- Job: hold the two halves of a thin plastic body shell where an arm tube leaves a spraying drone.
- Datum: the tube's axis and the plane in which the shell's screws meet the inner skin.
- Tube: 30 mm outside, carbon, permanently fixed to this part.
- Shell: 1 mm thick, a cone round the tube with 15° between wall and axis. Its inside radius is 22.9 mm at the datum plane and grows toward the craft. It is split at the height of the axis.
- One M3 x 8 screw from above and one from below, each square to the cone, over a 0.5 mm washer. They are tightened to 0.5 N m and undone for service.
- Outdoors: sun, damp, pesticide.
- 600 a year.

The part fills the space between a round tube and a sloping shell, and its two screw holes lean by 15°. Printing in PA12 gives all that without a tool or a tilted drilling jig.

The outside follows the shell's inner cone, from 42.5 to 48.9 mm across over a width of 12 mm, so the thin skin is backed all round the screw and doesn't dimple. The bore is 30.2 mm, which leaves 0.1 mm all round for adhesive, with a small lead-in at one end. A printed bore of this size can come out 0.3 mm small, at 29.9 mm, and then won't pass the tube, so it is reamed to 30.2 mm before bonding.

Screws that are undone often would wear out a thread in nylon, so each 4 mm hole takes a brass M3 insert 5 mm long. At 0.5 N m a screw pulls about 0.5 / (0.2 × 0.003) = 830 N, or 13 MPa of shear round the insert. The screw reaches 6.5 mm into a wall of 8 mm, so it stops short of the tube.

The model, in CadQuery:

```python
"""Root collar. Bonded to the tube in one jig with the block that fixes the tube to the craft, so that its holes meet the shell's; the jig's pins enter its inserts.
The tube's axis is z, which points away from the craft, and the datum plane is z = 0; the screw from above enters at -x.
CONE_TIP and COLLAR_X are places along the tube, measured outward from the rotor's axis."""

import math
import cadquery as cq

SHELL = 1
CONE_TIP = -410
CONE_R = 18
CONE_ANGLE = 15
COLLAR_X, COLLAR_WIDTH, INSERT = -432, 12, (4, 5)  # the collar inside each arm cone, and diameter and length of its M3 inserts
TUBE_D = 30
BOND = 0.2


def slope(angle):
    return math.tan(math.radians(angle))


def polar(radius, angle):
    return radius * math.cos(math.radians(angle)), radius * math.sin(math.radians(angle))


def cone_r(x, wall=0):
    return CONE_R + (CONE_TIP - x) * slope(CONE_ANGLE) - wall / math.cos(math.radians(CONE_ANGLE))


def on_cone(side=1):
    """Where a shell screw meets the arm cone, square to it."""
    nx, nz = polar(1, CONE_ANGLE)
    return cq.Plane(origin=(-side * cone_r(COLLAR_X, SHELL), 0, 0), xDir=(0, 1, 0), normal=(-side * nx, 0, nz))


COLLAR_ENDS = (-COLLAR_WIDTH / 2, COLLAR_WIDTH / 2)
COLLAR_OUTSIDE = [(cone_r(COLLAR_X + z, SHELL), z) for z in COLLAR_ENDS[::-1]]
COLLAR_BORE = [(TUBE_D / 2 + 0.5, COLLAR_ENDS[1]), ((TUBE_D + BOND) / 2, COLLAR_ENDS[1] - 0.45), ((TUBE_D + BOND) / 2, COLLAR_ENDS[0])]

collar = (
    cq.Workplane("XZ")
    .polyline(COLLAR_OUTSIDE + COLLAR_BORE[::-1])
    .close()
    .revolve(360, (0, 0, 0), (0, 1, 0))
)
for side in (1, -1):
    collar = collar.cut(cq.Workplane(on_cone(side)).circle(INSERT[0] / 2).extrude(10, both=True))

result = collar
```
